- Lift-off cover of a scrubber's dirty-water tank; suction up to 15 kPa; rinsed daily; 1,000 a year.
- Datum: centre of the tank's rim; x across, y rearward, z up.
- Tank mouth 311 x 223 mm, corners 73.5 mm; rim 6.5 mm wide. A soft seal 2 mm thick when squeezed lies between.
- Two ears on the rim, inner faces 320 mm apart, limit the width.
- A lid closes at z 23.
- Inlet pipe at (55, -80), 31 mm outside, 26 mm bore, mouth at z -1: water and air shoot upward and must be turned down.
- Air outlet at (0, 18), joined to a float valve at (-52, 18) by an elbow 95 x 43 mm that reaches z 17.
- A folded handle of 8 mm rod lies across the rear at y 108, its middle at z 16.5.

Suction loads this cover with about 1,000 N, so stiffness comes first. I mould it in ABS with 20% glass fibre, as a 2.5 mm plate with seven upright ribs, 16 mm high and 44 mm apart, running the short way. One rib with its strip of plate carries 0.66 N/mm over 225 mm, which gives about 22 MPa. The ribs also serve as finger grips. The inner five are cut down at the rear for the folded handle, and all their tops stay 2.5 mm below the lid.

Two hollow domes make room for the inlet's spray and for the float's elbow. The inlet's is as high as the ribs, the float's 1 mm higher. The inlet's dome continues downward as a bell that overlaps the pipe by 5 mm. It turns the water down, and its mouth is about six times the pipe's bore, so the air slows and drops its water.

A 10 mm lip inside the mouth centres the cover.

The weak spot is the float's dome, which interrupts two ribs near mid-span. It must be tested at full suction.

The bow at full suction sets the material and the height of the float's dome. At 15 kPa a rib with its strip of plate (2,900 mm⁴) would bow about 3.3 mm at mid-span in plain ABS (2.3 GPa). With 20% glass fibre (6 GPa) it bows about 1.3 mm. Glass wears a mould, but at 1,000 a year pre-hardened steel lasts. A dome only as high as the ribs would have 1 mm of room above the elbow, and would press on the float valve. The higher one has 2 mm, and leaves 1.5 mm below the lid.

The elbow moves too. Its pipe stands on the tank's floor, which the same suction bows upward by about 2.3 mm (a floor rib with its strip: 8,000 mm⁴, polypropylene at 1.3 GPa, 0.83 N/mm over 218 mm). Together that is 3.6 mm, more than the dome's 2 mm. The dome can't rise further, because the cover stands up to 1 mm higher under the lid before suction squeezes the seal. I therefore ask the tank's designer to shorten the air pipe by 2 mm. The float then shuts 2 mm lower, still above the full mark. This gives 4 mm above the elbow at rest and about 0.4 mm at full suction; with the longer pipe the dome would still press on the float valve. The two interrupted ribs may bow more than a whole one, so the test at full suction must also show that the dome stays clear of the elbow.

The model, in build123d:

```python
"""Tank cover, drawn in the scrubber's own frame: the centre of the tank's rim, the brief's datum, lies at (0, 52, 604)."""

from build123d import *

TOP = 630
WASTE_Y = 52
WASTE_L = 316
WASTE_W = 228
WASTE_R = 76
WASTE_TOP = 604
WASTE_WALL = 2.5
INLET = (55, -28)
FAN = (0, 70)
RISER_TOP = 603
FLOAT_AT = (-52, 70)
BAIL_D = 8
BAIL_Z = 620.5
BAIL_REACH = 108
COVER_EDGE = 1.5
COVER_RIB_PITCH = 44
CUT = Mode.SUBTRACT


def block(x0, x1, y0, y1, z0, z1, mode=Mode.ADD):
    add(Solid.make_box(abs(x1 - x0), abs(y1 - y0), abs(z1 - z0), Plane((min(x0, x1), min(y0, y1), min(z0, z1)))), mode=mode)


def waste_outline(extra, z):
    with BuildSketch(Plane.XY.offset(z)) as outline:
        with Locations((0, WASTE_Y)):
            RectangleRounded(WASTE_L + 2 * extra, WASTE_W + 2 * extra, WASTE_R + extra)
    return outline.sketch


GASKET_T = 3
COVER_Z = WASTE_TOP + GASKET_T - 1  # on its squeezed gasket
COVER_TOP, BELL_BOTTOM = COVER_Z + WASTE_WALL + 16, RISER_TOP - 5
DOMES, DOME_L, DOME_W = [(INLET[0] + 4, INLET[1]), ((FAN[0] + FLOAT_AT[0]) / 2, FAN[1])], FAN[0] - FLOAT_AT[0], 46  # over the inlet and over the float's elbow
DOME_TOPS = COVER_TOP, COVER_TOP + 1  # the float's dome is higher, for suction bows the cover towards the elbow


def dome_outline(places, extra, z):
    with BuildSketch(Plane.XY.offset(z)) as outline:
        with Locations(*places):
            SlotCenterToCenter(DOME_L, DOME_W + 2 * extra)
    return outline.sketch


with BuildPart() as cover:  # ABS with 20% glass fibre, for stiffness
    extrude(waste_outline(COVER_EDGE, COVER_Z), amount=WASTE_WALL)
    extrude(waste_outline(-WASTE_WALL - 0.3, COVER_Z), amount=-10, taper=2)  # lip inside the tank
    extrude(waste_outline(-2 * WASTE_WALL - 0.3, COVER_Z), amount=-10, taper=-1, mode=CUT)
    with BuildSketch(Plane.XY.offset(COVER_Z + WASTE_WALL)):  # seven ribs bear the vacuum, and lift the cover off
        for k in range(-3, 4):
            with Locations((k * COVER_RIB_PITCH, WASTE_Y)):
                SlotOverall(WASTE_W - (46 if abs(k) == 3 else 6), 2.3, rotation=90)
    extrude(amount=COVER_TOP - COVER_Z - WASTE_WALL, taper=0.6)
    block(-WASTE_L, WASTE_L, WASTE_Y + BAIL_REACH - BAIL_D, TOP, BAIL_Z - BAIL_D / 2, TOP, CUT)  # the folded bail lies on their ends
    for dome, top in zip(DOMES, DOME_TOPS):
        extrude(dome_outline([dome], WASTE_WALL, COVER_Z), amount=top - COVER_Z, taper=1)
    extrude(dome_outline(DOMES[:1], WASTE_WALL, COVER_Z), amount=BELL_BOTTOM - COVER_Z, taper=1)  # a wide bell turns the dirty water down and slows its air
    for dome, top in zip(DOMES, DOME_TOPS):
        extrude(dome_outline([dome], 0, COVER_Z), amount=top - WASTE_WALL - COVER_Z, taper=1, mode=CUT)
    extrude(dome_outline(DOMES[:1], 0, COVER_Z), amount=BELL_BOTTOM - COVER_Z, taper=-1, mode=CUT)

result = cover.part
```
